Base plate of an indoor waiter robot, 72 kg loaded; 100 a year; mopped floors. Datum: body axis, y aft, underside 100 above the floor.

- Castors below: M6 at 48 × 48 about (±140, −176), (±170, 214). The front pair bears 600 N, up to 128 ahead of the front posts.
- Posts above: M8, (±85, ±72). Aluminium battery cradle, centred at y 164.
- Wheels 125 across, x 222 to 254, axle y −60, z 62.5, rising 8. Their 64 mm bearing flanges begin at x 188.
- Drive pivots about (±170.5, 60): M5 at (−7, −11), (7, 11); dowels 4 mm at (7, −12), (−7, 12).
- Spring guides M10: (±170.5, −10). Feet M8: (±90, −230), 7 clear of the floor. They catch the robot if someone leans on a tray, whose front edge is at y −516, and then bear up to 1,270 N. Ballast M8: (±50, 256).
- Sensor hanger M5: (±56, −200), (±56, −112).
- Cover M4: (±74, −229), (±120, 275). Its inside: x ±268, y −251 to 300, corners through (±211, −199), (±216, 245).
- Cables, 20 mm bushings: (±118, 5), (0, −110).

Nearly everything bolts to the top or underside of one level, so this is a flat plate: 5052 aluminium, 8 mm thick, laser cut, then drilled, tapped and reamed in a jig. Aluminium lets the battery cradle be welded on.

The worst bending comes when someone leans on a tray until the robot stands on its feet. With the weight taken at the body axis, they bear 706 + 706 × 230 / 286 = 1,270 N, and 1,270 N × 158 mm = 201 N m at the front posts; the castors give 600 N × 128 mm = 77 N m. There the plate is 372 wide between the wheel notches, less two 9 mm holes: 201,000 / (354 × 8² / 6) = 53 MPa, where 5052-H32 yields at about 190. The 8 mm also give the M5 and M6 threads enough depth without nuts.

Each wheel notch is 122 long, because a raised wheel spans 110 at the underside. It reaches in to x = 186, since a bearing flange that rises 8 comes to 102.5 above the floor and would strike the plate.

The outline is 506 × 530 with corners of radius 160, which stay inside the cover. The dowel holes are reamed to 3.98 for a tight fit, as they set the direction of the wheels.

The part in FreeCAD (millimetres):

```python
"""Chassis plate. Its underside lies on z = 0, which is 100 above the floor."""

import FreeCAD as App
import Part
from FreeCAD import Vector

CHASSIS_Z, CHASSIS_T, CHASSIS_W, CHASSIS_Y, CHASSIS_R = 100, 8, 506, (-240, 290), 160
CHASSIS_TOP = CHASSIS_Z + CHASSIS_T
POSTS = [(sx * 85, sy * 72) for sx in (-1, 1) for sy in (-1, 1)]
PLINTH_RIBS = ((CHASSIS_TOP, 105, -220, 74, -229), (CHASSIS_TOP, 132, 266, 120, 275))
GROMMET_HOLE = 20
CHASSIS_GROMMETS = ((118, 5), (-118, 5), (0, -110))
SWIVEL_CASTOR_PLATE_HX = 48  # bolt holes apart, along the plate's length
SWIVEL_CASTOR_PLATE_HY = 48  # bolt holes apart, along its width
COUPLING_L = 30  # length in all
HUB_W = 32
TRACK = 476
AXLE_Y = -60  # ahead of the loaded centre of mass, so that the sprung wheels take weight off the front castors
SWING_T = 35
COUPLING_AT = 10
COLLAR_AT = COUPLING_AT + COUPLING_L
BEARING_W = 8
BEARING_AT = COLLAR_AT + 3
SPACER_L = 5
OUTER_BEARING_AT = BEARING_AT + BEARING_W + SPACER_L
CIRCLIP_AT = OUTER_BEARING_AT + BEARING_W
HUB_AT = CIRCLIP_AT + SPACER_L
KEY_AT = HUB_AT + HUB_W / 2
MOTOR_X = TRACK / 2 - KEY_AT
SWING_X = MOTOR_X + SWING_T / 2
PIVOT_AFT = 120
PIVOT_Y = AXLE_Y + PIVOT_AFT
SPRING_AFT = 50
CLEVIS_SCREWS, CLEVIS_DOWELS, DOWEL = ((-7, -11), (7, 11)), ((7, -12), (-7, 12)), (4, 12)  # the dowels set the wheel's direction
WHEEL_NOTCH_X, WHEEL_NOTCH_L = MOTOR_X + SWING_T - 2, 122
CASTORS = [(sx * x, y) for x, y in ((140, -176), (170, 214)) for sx in (-1, 1)]  # as far into the plinth's corners as they can swivel
CASTOR_HOLES = [(sx * SWIVEL_CASTOR_PLATE_HX / 2, sy * SWIVEL_CASTOR_PLATE_HY / 2) for sx in (-1, 1) for sy in (-1, 1)]
WEIGHT_SCREWS = ((-50, 256), (50, 256))
TIP_FEET = ((90, -230), (-90, -230))
HANGER_SCREWS = [(sx * 56, y) for sx in (-1, 1) for y in (-200, -112)]
CLEAR = {3: 3.4, 4: 4.5, 5: 5.5, 6: 6.6, 8: 9}
SIDES = (1, -1)  # left, right


def rounded_plate(x, y, width, length, radius):
    """A plate centred on x, y, with its upright edges rounded."""
    box = Part.makeBox(width, length, CHASSIS_T, Vector(x - width / 2, y - length / 2, 0))
    upright = [e for e in box.Edges if e.BoundBox.ZLength > CHASSIS_T / 2]
    return box.makeFillet(radius, upright)


def holes(spots, d):
    return [Part.makeCylinder(d / 2, CHASSIS_T + 2, Vector(x, y, -1)) for x, y in spots]


PLINTH_INSERTS = [(s * x, y) for _, _, _, x, y in PLINTH_RIBS for s in SIDES]
CASTOR_XY = [(x + u, y + v) for x, y in CASTORS for u, v in CASTOR_HOLES]
CLEVIS_XY, DOWEL_XY = ([(s * SWING_X + x, PIVOT_Y + y) for s in SIDES for x, y in spots] for spots in (CLEVIS_SCREWS, CLEVIS_DOWELS))
GUIDE_XY = [(s * SWING_X, AXLE_Y + SPRING_AFT) for s in SIDES]
CHASSIS_TAPS = {10: GUIDE_XY, 8: TIP_FEET, 6: CASTOR_XY, 5: HANGER_SCREWS + CLEVIS_XY}
DOWEL_SEAT = DOWEL[0] - 0.02

plate = rounded_plate(0, sum(CHASSIS_Y) / 2, CHASSIS_W, CHASSIS_Y[1] - CHASSIS_Y[0], CHASSIS_R)
cuts = [rounded_plate(s * CHASSIS_W / 2, AXLE_Y, CHASSIS_W - 2 * WHEEL_NOTCH_X, WHEEL_NOTCH_L, 6) for s in SIDES]
for m, spots in CHASSIS_TAPS.items():
    cuts += holes(spots, m)
cuts += holes(POSTS + list(WEIGHT_SCREWS), CLEAR[8])
cuts += holes(DOWEL_XY, DOWEL_SEAT)
cuts += holes(PLINTH_INSERTS, CLEAR[4])
cuts += holes(CHASSIS_GROMMETS, GROMMET_HOLE)

result = plate.cut(cuts)
Part.show(result)
```
